A toy robot's head stands on two posts. Each post is a thin steel U lying on its side, with a long M4 screw down through both legs. Tightened, that screw would squeeze the legs together. Please design what goes between them; it also gives the neck some shape and red colour.

The legs' inner faces are 13.6 mm apart. The U's back is 6.8 mm from the screw's axis, and the other post's screw is 20 mm away on one side. The side opposite the back is open. A child slides the piece in from there before the screw goes through, so it must enter without force. The screw can pull with 250 N. We make 100,000 a year, in tools that open in one straight line.

The piece is a tube under compression, and visible, so red ABS moulded along its axis fits. It is 13.5 mm high: 0.1 mm of play lets it slide in, and the legs close that gap when the screw is tightened.

The foot is the smallest bearing face, 5.8 mm outside and 4.4 mm inside, or 11 mm². At 250 N that is about 22 N/mm², which ABS carries.

For shape, a collar 12 mm across and 3.6 mm high sits at the top, rounded in to 8.4 mm. It clears the U's back by 0.8 mm. Below it the body narrows from 7.4 mm to 6.4 mm at the foot.

The mould parts under the collar, so both halves draw off without side movements. The bore is 4.2 mm at that height and widens toward both ends, because two pins meet there. A 0.3 mm chamfer at the foot helps it enter.

The part in CadQuery (millimetres):

```python
"""Neck sleeve."""

import math
import cadquery as cq

HOLE = 4.2
T = 0.7
DRAFT, BORE_DRAFT = 1, 0.6
U_W = 15
SLEEVE_FLANGE_D, SLEEVE_TOP_D, SLEEVE_FLANGE_H, SLEEVE_LAND = 12, 8.4, 3.6, 0.7
SLEEVE_D, SLEEVE_FOOT_D, SLEEVE_TAPER_H = 7.4, 6.4, 5
SLEEVE_PLAY = 0.1  # between the legs of its U bracket, until the neck screw closes them
LEAD_IN = 0.3


def taper(height, degrees=DRAFT):
    return height * math.tan(math.radians(degrees))


SLEEVE_H = U_W - 2 * T - SLEEVE_PLAY

shoulder = SLEEVE_H - SLEEVE_FLANGE_H
result = (
    cq.Workplane("XZ")
    .polyline([
        (SLEEVE_TOP_D / 2, SLEEVE_H),
        (HOLE / 2 + taper(SLEEVE_FLANGE_H), SLEEVE_H),
        (HOLE / 2, shoulder),
        (HOLE / 2 + taper(shoulder, BORE_DRAFT), 0),
        (SLEEVE_FOOT_D / 2 - LEAD_IN, 0),
        (SLEEVE_FOOT_D / 2, LEAD_IN),
        (SLEEVE_D / 2 - taper(shoulder - SLEEVE_TAPER_H), SLEEVE_TAPER_H),
        (SLEEVE_D / 2, shoulder),
        (SLEEVE_FLANGE_D / 2, shoulder),
        (SLEEVE_FLANGE_D / 2, shoulder + SLEEVE_LAND),
    ])
    .radiusArc((SLEEVE_TOP_D / 2, SLEEVE_H), -SLEEVE_FLANGE_D / 2)
    .close()
    .revolve(360, (0, 0), (0, 1))
)
```
